When a road chassis raises a detachable cabin into its aircraft, two guides on the roof must find their holes and centre the cabin. Each stands on the flat top of a beam 25 mm wide, which has a 9 mm hole for an M8 screw from below.

From the beam's top, the fixed plate above spans 40.5 to 44.5 mm when the cabin hangs in place. Its hole is 30.6 mm wide and 32.6 mm long. The chassis lifts the cabin 5 mm further to free the hooks, and there the guide must stop it. The chassis may arrive 10 mm off centre. The cabin's roof leaves a 42 mm hole round the guide. The aircraft's ceiling, a thin sheet under the plate, has a 50 mm hole there, whose lowest edge is 8.7 mm above the beam's top when the cabin hangs. Allow 800 N sideways, a quarter of the laden cabin's weight. The aircraft's builder needs 48 guides a year.

The guide has three jobs, one above the other, so it is a stepped round part. The top tapers from 30 to 10 mm over 30 mm of height. A 10 mm tip finds a 30.6 mm hole from 10.3 mm off centre. Below it a 30 mm cylinder, 32 mm high, stays in the plate both when the cabin hangs and when it is lifted. The collar under that is 40 mm across and 35.5 mm high, so it meets the plate after exactly 5 mm of lift. It passes the roof's hole with 1 mm a side.

The ceiling sets the cylinder's height. When the collar reaches the lowest edge of the hole there, the cabin has 35.5 - 8.7 = 26.8 mm still to rise, so the plate's underside is 40.5 + 26.8 = 67.3 mm above the beam. The cylinder ends at 35.5 + 32 = 67.5 mm and is already in the plate. The cabin is then at most (32.6 - 30) / 2 = 1.3 mm off, and the ceiling's hole allows the collar 5 mm. With a cylinder only 10 mm high, the taper would be 15.5 mm thick where it enters the plate. The cabin could still be (32.6 - 15.5) / 2 = 8.6 mm off, and the collar would catch the sheet.

The cylinder itself just passes the ceiling's hole from 10 mm off, as 30 + 2 x 10 = 50 mm, and the taper leads it in. With the cabin lifted, the tip stands 58 mm above the plate, where the aircraft leaves room for it.

A blind M8 thread, 18 mm deep, takes the screw from below. The sideways push has its longest lever when the tip first meets the plate's edge, 97.5 mm above the beam. It makes 800 x 97.5 = 78 Nm, which over half the beam's width asks 6.2 kN of the screw, still an easy load for M8. The part is turned from 6061-T6 bar and anodised.

The model, in build123d:

```python
"""Guide cone."""

from collections import namedtuple
from build123d import *

Drilled = namedtuple("Drilled", "at along d depth kind")  # kind: "plain", "ream", "tap", "blind", "blind ream" or "blind tap"
PITCH = {3: 0.5, 4: 0.7, 5: 0.8, 6: 1, 8: 1.25, 10: 1.5, 12: 1.75, 16: 2}
ROOF_BEAM_DEEP = 50
HOOK_LIP = 4
POD_LIFT = HOOK_LIP + 1
ROOF_BEAM_Z = 2009.5
GUIDE_Z = 2075
GUIDE_D = 30


def upward(face):
    return face if face.normal_at().Z > 0 else -face


def polygon(points):
    return upward(Face(Wire.make_polygon(points)))


def holes_at(points, z, d, depth, kind="plain", way=-1):
    return [Drilled((x, y, z), (0, 0, way), d, depth, kind) for x, y in points]


def drill(holes):
    """Takes the holes out of the part being built. A blind thread has its tap drill three pitches deeper."""
    for hole in holes:
        mouth = Plane(Vector(hole.at) - Vector(hole.along), z_dir=hole.along)
        add(Solid.make_cylinder(hole.d / 2, hole.depth + 1 + 1.5 * (hole.kind == "blind ream"), mouth), mode=Mode.SUBTRACT)
        if hole.kind == "blind tap":
            add(Solid.make_cylinder(round(hole.d - PITCH[hole.d], 1) / 2, hole.depth + 1 + 3 * PITCH[hole.d], mouth), mode=Mode.SUBTRACT)


CONE_COLLAR = GUIDE_Z - POD_LIFT - ROOF_BEAM_Z - ROOF_BEAM_DEEP / 2
GUIDE_CONE = [(19.5, 0), (20, 0.5), (20, CONE_COLLAR - 0.5), (19.5, CONE_COLLAR), (GUIDE_D / 2, CONE_COLLAR), (GUIDE_D / 2, CONE_COLLAR + 32), (5, CONE_COLLAR + 62)]  # the cylinder is in the plate before the collar reaches the ceiling
CONE_THREAD = holes_at([(0, 0)], 0, 8, 18, "blind tap", way=1)

with BuildPart() as part:
    revolve(Plane.XZ * polygon([(0, 0), *GUIDE_CONE, (0, GUIDE_CONE[-1][1])]), Axis.Z)
    drill(CONE_THREAD)

result = part.part
```
